- Lets a small plastic door turn in a fixed end plate, up to 180°, several times a day.
- All distances run inward from the end plate's outer face, where the pin is put in.
- 0 to 3.75: the end plate, with a Ø5.0 hole.
- 4.3 to 11.3: the door's knuckle, with a Ø4.0 bore.
- 11.3 to 14.3: an open pocket in the door, reachable with small pliers.
- The pin must stay in by itself, yet come out undamaged so that the door can be replaced.
- Side load: 30 N while the door is latched.
- It sits in salty buffer at 4 to 50 °C, next to 200 V electrodes.
- 20,000 are needed each year.

Salt water and nearby electrodes rule out metal, and the pin must spring. Acetal does both jobs and runs well in plastic. At 20,000 a year it is injection moulded.

A 4.9 mm journal turns in the 5.0 mm hole. At 4.3 mm it steps down to a 3.9 mm shank; that shoulder stops against the knuckle. Barbs 4.6 mm across spring out behind the knuckle and hold the pin in.

A slit 1.4 mm wide and 7 mm deep lets the two halves close. Flats cut the barbs to 3 mm across the other way. Without them, the corners beside the slit would stand 2.19 mm from the axis and not pass a bore of 2 mm radius, however hard they were pinched.

Even at the slit, 30 N over 6.6 mm² is under 5 MPa in shear. A 2 mm core hole in the journal keeps the section thin for moulding.

The part in build123d (millimetres):

```python
"""Hinge pin. Its journal runs in the end plate; its slit shank snaps into the door's knuckle, between shoulder and barbs."""

from build123d import *

END_IN = 55
END_OUT = 59
KNUCKLE_L = 7
DOOR_BORE = 4
PIN_HOLE, PIN_PLAY, PIN_CORE, BARB_D, BARB_L, SLIT_W, SLIT_L = 5, 0.1, 2, 4.6, 2, 1.4, 7
DOOR_X = END_IN - 0.3

journal, shank, shoulder = (PIN_HOLE - PIN_PLAY) / 2, (DOOR_BORE - PIN_PLAY) / 2, END_OUT - DOOR_X
barb = shoulder + KNUCKLE_L + PIN_PLAY
with BuildPart() as pin:
    with BuildSketch(Plane.XZ):
        Polygon((0, 0), (journal, 0), (journal, shoulder), (shank, shoulder), (shank, barb), (BARB_D / 2, barb), (BARB_D / 2, barb + 0.4),
                (shank - 0.3, barb + BARB_L), (0, barb + BARB_L), align=None)
    revolve(axis=Axis.Z)
    with Locations((0, 0, barb + BARB_L)):
        Box(SLIT_W, PIN_HOLE, 2 * SLIT_L, mode=Mode.SUBTRACT)
        with GridLocations(0, DOOR_BORE, 1, 2):  # flats, so that the pinched barbs pass the bore
            Box(PIN_HOLE, 1, 2 * BARB_L, mode=Mode.SUBTRACT)
    Cylinder(PIN_CORE / 2, 2 * (shoulder - 1), mode=Mode.SUBTRACT)

result = pin.part
```
